This is the housing of a small air cylinder. Depths count from its front face, along the axis.

- Piston: runs in a 12 mm bore, its rear stopping at 24. Its seal works between 14.8 and 22.
- Rod cover: flange 12.9 across with an O-ring for a 13 mm seat, from 2.3 to 5, then a 30° cone to an 11.9 nose ending at 9. A 13 x 1 internal snap ring, from 1 to 2, takes 170 N outward.
- Air must enter close to 9.5 and 23.5, from two M5 fittings on one side (studs up to 4 mm, 0.5 gasket).
- Mounting: four holes on a 16.3 mm square about the axis, for M3 bolts with 6 mm washers right through, or M5 screws from either end.
- 4 mm slide-in switches on the other three sides.
- 1.5 MPa proof pressure.
- At most 28 x 28 x 30 mm; 10,000 a year, longer versions to follow.

Three undercut switch grooves along the whole length call for an extrusion, in 6063-T6; longer versions are sawn from the same bar. Bore radius 6, wall 1.7 and groove 4.8 give a 25 mm square. The bore is blind, with a 3 mm rear wall, so there's no second cover to seal. That makes it 27 long.

The seat narrows to the bore through a 30° cone, which stops the cover and leads the piston seal in. The ring groove is 13.6 x 1.1 behind a 1 mm lip.

The ports sit 8 from the front and 5 from the rear. Their 5.9 depth gives 3.5 of full thread plus tap room, and leaves 0.6 over the bore: about 14 MPa at proof as a clamped disc. Air holes of 0.8 lie 1.5 behind each port's middle, so the rear port keeps clear of the end face.

Mounting holes are 4.3 through, tapped M5 from both ends under counterbores 6.5 across. The bore is hard anodised for wear.

The model, in CadQuery:

```python
"""Body. Barrel, port block, mounting frame and switch rail in one. Origin: middle of the front face; ports on +Y."""

import cadquery as cq
from math import radians, tan

BORE = 12
LEAD_ANGLE = 30  # of the lead-ins and the seat's cone, to the axis
LEAD_SLOPE = tan(radians(LEAD_ANGLE))
LEAD_IN = 0.3
TAP_LEAD = 1.5  # pitches that a bottoming tap runs past the full thread; threads are drawn to its tip
TAP_ROOM = 1.5  # pitches of core hole under its tip
SIDE = 25
LENGTH = 27
CORNER_R = 16.3  # about the axis
EDGE_R = 0.5
SLOT_ANGLES = (0, 180, 270)  # right, left and underneath
SLOT_W = 4.4  # takes 4 mm slide-in position switches
SLOT_DEPTH = 4.8
SLOT_MOUTH = 3.6
SLOT_LIP = 0.7
SLOT_LIP_R = 0.3
REAR_WALL = 3
BORE_DEPTH = LENGTH - REAR_WALL
BORE_CORNER_R = 0.4
SEAT_D = 13
SEAT_DEPTH = 5  # its cone ends ahead of the front port's floor
SEAT_CONE_L = (SEAT_D - BORE) / 2 / LEAD_SLOPE  # stops the cover and leads the piston seal in
RING_LIP = 1
RING_GROOVE_D = 13.6  # DIN 472 for a bore of 13
RING_GROOVE_W = 1.1
M5_PITCH = 0.8
MOUNT_PITCH = 16.3
MOUNT_HOLE_D = 4.3
MOUNT_THREAD = 5  # M5 x 0.8
MOUNT_THREAD_L = 7
MOUNT_TAP_L = MOUNT_THREAD_L + TAP_LEAD * M5_PITCH
COUNTERBORE_D = 6.5
COUNTERBORE_SINK_D = 6.9
COUNTERBORE_DEPTH = 4.5  # at both ends
PORT_THREAD = 5
PORT_THREAD_L = 3.5  # full thread: an M5 fitting's stud of 3 to 4 goes in 2.5 to 3.5, and its 0.5 gasket seals on the face
PORT_TAP_L = PORT_THREAD_L + TAP_LEAD * M5_PITCH
PORT_CORE_D = 4.2
PORT_DEPTH = PORT_TAP_L + TAP_ROOM * M5_PITCH
PORT_SINK_D = 5.8
FRONT_PORT_IN = 8  # from the front face
REAR_PORT_IN = 5  # from the rear face
PORTS_AT = (FRONT_PORT_IN, LENGTH - REAR_PORT_IN)
PASSAGE_D = 0.8
PASSAGE_OFFSET = 1.5  # behind each port's middle


def extruded_body():
    """The extruded section: a square with its corners cut back, and three switch grooves."""
    centre = SIDE / 2 - SLOT_DEPTH + SLOT_W / 2
    neck = SIDE / 2 - SLOT_LIP
    undercut = (SLOT_W - SLOT_MOUTH) / 2
    slot = (
        cq.Workplane("XY")
        .moveTo(centre, SLOT_W / 2)
        .lineTo(neck - undercut, SLOT_W / 2)
        .lineTo(neck, SLOT_MOUTH / 2)
        .lineTo(SIDE, SLOT_MOUTH / 2)
        .lineTo(SIDE, -SLOT_MOUTH / 2)
        .lineTo(neck, -SLOT_MOUTH / 2)
        .lineTo(neck - undercut, -SLOT_W / 2)
        .lineTo(centre, -SLOT_W / 2)
        .threePointArc((centre - SLOT_W / 2, 0), (centre, SLOT_W / 2))
        .close()
        .extrude(-LENGTH)
    )
    section = (
        cq.Workplane("XY")
        .rect(SIDE, SIDE)
        .extrude(-LENGTH)
        .intersect(cq.Workplane("XY").circle(CORNER_R).extrude(-LENGTH))
        .edges("|Z")
        .fillet(EDGE_R)
    )
    for angle in SLOT_ANGLES:
        section = section.cut(slot.rotate((0, 0, 0), (0, 0, 1), angle))

    def is_lip(edge):
        x, y = abs(edge.Center().x), abs(edge.Center().y)
        return min(x, y) < SLOT_W / 2 + 0.01 and max(x, y) > centre + 0.01

    return section.edges("|Z").filter(is_lip).fillet(SLOT_LIP_R)


front = cq.Workplane("XY")
rear = cq.Workplane(cq.Plane((0, 0, -LENGTH), (1, 0, 0), (0, 0, -1)))
top = cq.Workplane(cq.Plane((0, SIDE / 2, 0), (1, 0, 0), (0, 1, 0)))  # its y runs from the front face to the rear

# Cover seat, with lead-ins for the seals at the mouth and behind the ring groove, and the blind bore
lead_r = SEAT_D / 2 + LEAD_IN * LEAD_SLOPE
groove_end = -RING_LIP - RING_GROOVE_W
bore = (
    cq.Workplane("XZ")
    .moveTo(0, 0)
    .lineTo(lead_r, 0)
    .lineTo(SEAT_D / 2, -LEAD_IN)
    .lineTo(SEAT_D / 2, -RING_LIP)
    .lineTo(RING_GROOVE_D / 2, -RING_LIP)
    .lineTo(RING_GROOVE_D / 2, groove_end)
    .lineTo(lead_r, groove_end)
    .lineTo(SEAT_D / 2, groove_end - LEAD_IN)
    .lineTo(SEAT_D / 2, -SEAT_DEPTH)
    .lineTo(BORE / 2, -SEAT_DEPTH - SEAT_CONE_L)
    .lineTo(BORE / 2, -BORE_DEPTH + BORE_CORNER_R)
    .tangentArcPoint((-BORE_CORNER_R, -BORE_CORNER_R))
    .lineTo(0, -BORE_DEPTH)
    .close()
    .revolve(360, (0, 0), (0, 1))
)
body = extruded_body().cut(bore)

# Mounting holes, counterbored and tapped from both ends
body = body.copyWorkplane(front).rarray(MOUNT_PITCH, MOUNT_PITCH, 2, 2).hole(MOUNT_HOLE_D)
for end in (front, rear):
    body = (
        body.copyWorkplane(end)
        .rarray(MOUNT_PITCH, MOUNT_PITCH, 2, 2)
        .cboreHole(MOUNT_THREAD, COUNTERBORE_D, COUNTERBORE_DEPTH, COUNTERBORE_DEPTH + MOUNT_TAP_L)
        .rarray(MOUNT_PITCH, MOUNT_PITCH, 2, 2)
        .cskHole(COUNTERBORE_D, COUNTERBORE_SINK_D, 90, COUNTERBORE_DEPTH)
    )

# Ports, and the air passages in their floors
ports = [(0, at) for at in PORTS_AT]
body = (
    body.copyWorkplane(top)
    .pushPoints(ports)
    .cskHole(PORT_THREAD, PORT_SINK_D, 90, PORT_TAP_L)
    .pushPoints(ports)
    .hole(PORT_CORE_D, PORT_DEPTH)
    .pushPoints([(0, at + PASSAGE_OFFSET) for at in PORTS_AT])
    .hole(PASSAGE_D, SIDE / 2)
)

result = body
```
